- Encloses a balancer's 2.1 kg spiral spring and turns with the rope drum round a fixed Ø27 arbor.
- Datum: arbor axis, y rearward (mm); angles from x, 90° at the top.
- Spring: y 5 to 60.
- Spring catch, inside: foot curved to radius 65, at 19 to 41°, y 17.5 to 47.5; passes on 10.8 N m.
- Plunger bracket, outside: feet curved to radius 65.9, 34 to 52° either side of the top, y 7 to 33.
- Safety plunger: Ø6, radial, at 90°, y 20; its Ø9 collar rests on the outside.
- Drum: rim of radius 79.5 at y 61, behind a 0.38 lid; M5 bolts at radius 73.5, at 28, 152, 225 and 315°. Lid rivets: 3 mm, same radius, 15 and 195°.
- Fall arrest: an estimated 3.3 kN sideways on the plunger at radius 80.
- Room: radius 78.5 at y 20, else 82. Oil mist. 8,000 a year.

This is a round cup with a flange, so I draw it from 0.91 mm DC01, a soft sheet that stands the depth of nearly 58 mm. The corner inside has a radius of 2 mm, just over two thicknesses; a second stroke sets it, since drawing straight to so tight a corner could tear the sheet.

The wall's radii, 65 mm inside and 65.9 outside, seat the curved feet of catch and bracket. The cup leaves the spring about 1 mm at the front edge and 0.6 mm at the lid. Its centre hole, 28.5 mm, clears the arbor by 0.75 mm all round. A 6.2 mm hole guides the plunger, and the wall round it stops the collar.

In an arrest the wall carries 3.3 kN × 80 mm = 264 N m as shear: 264,000 / (2π × 65.5² × 0.91) = 11 MPa. The flange is weaker, because the blow lands 40 mm ahead of it. It may bend, and I accept that: the case is then renewed with the broken spring.

It is painted once catch and bracket are welded on.

The part in CadQuery (millimetres):

```python
"""Spring case."""

from math import cos, radians, sin
import cadquery as cq

M5_CLEAR = 5.5
DRUM_R = 79.5
DRUM_Y = 61
FLANGE_BOLT_R = 73.5
FLANGE_BOLTS, LID_RIVETS = (28, 152, 225, 315), (15, 195)
ARBOR_D = 27
CUP_R, CUP_T, CUP_Y, CUP_CORNER, CUP_HOLE, LID_T = 65, 0.91, 3, 2, ARBOR_D + 1.5, 0.38
FLANGE_Y = DRUM_Y - LID_T - CUP_T
FLANGE_CORNER = 2.5
PLUNGER_HOLE = 6.2
ARREST_Y = 20
SMALL_RIVET_HOLE = 3.1


def polar(r, angle):
    return r * cos(radians(angle)), r * sin(radians(angle))


# The outer face from the middle to the flange, then back along the inner face
cup = (
    cq.Workplane("XY")
    .moveTo(0, CUP_Y)
    .lineTo(CUP_R - CUP_CORNER, CUP_Y)
    .tangentArcPoint((CUP_CORNER + CUP_T, CUP_CORNER + CUP_T))
    .lineTo(CUP_R + CUP_T, FLANGE_Y - FLANGE_CORNER)
    .tangentArcPoint((FLANGE_CORNER, FLANGE_CORNER))
    .lineTo(DRUM_R, FLANGE_Y)
    .lineTo(DRUM_R, FLANGE_Y + CUP_T)
    .lineTo(CUP_R + CUP_T + FLANGE_CORNER, FLANGE_Y + CUP_T)
    .tangentArcPoint((-FLANGE_CORNER - CUP_T, -FLANGE_CORNER - CUP_T))
    .lineTo(CUP_R, CUP_Y + CUP_T + CUP_CORNER)
    .tangentArcPoint((-CUP_CORNER, -CUP_CORNER))
    .lineTo(0, CUP_Y + CUP_T)
    .close()
    .revolve(360, (0, 0, 0), (0, 1, 0))
)

cartridge_holes = (
    cq.Workplane("XZ", origin=(0, DRUM_Y, 0))
    .circle(CUP_HOLE / 2)
    .pushPoints([polar(FLANGE_BOLT_R, a) for a in FLANGE_BOLTS])
    .circle(M5_CLEAR / 2)
    .pushPoints([polar(FLANGE_BOLT_R, a) for a in LID_RIVETS])
    .circle(SMALL_RIVET_HOLE / 2)
    .extrude(DRUM_Y)
)

plunger_hole = (
    cq.Workplane("XY", origin=(0, ARREST_Y, CUP_R))
    .circle(PLUNGER_HOLE / 2)
    .extrude(2.5, both=True)
)

result = cup.cut(cartridge_holes).cut(plunger_hole)
```
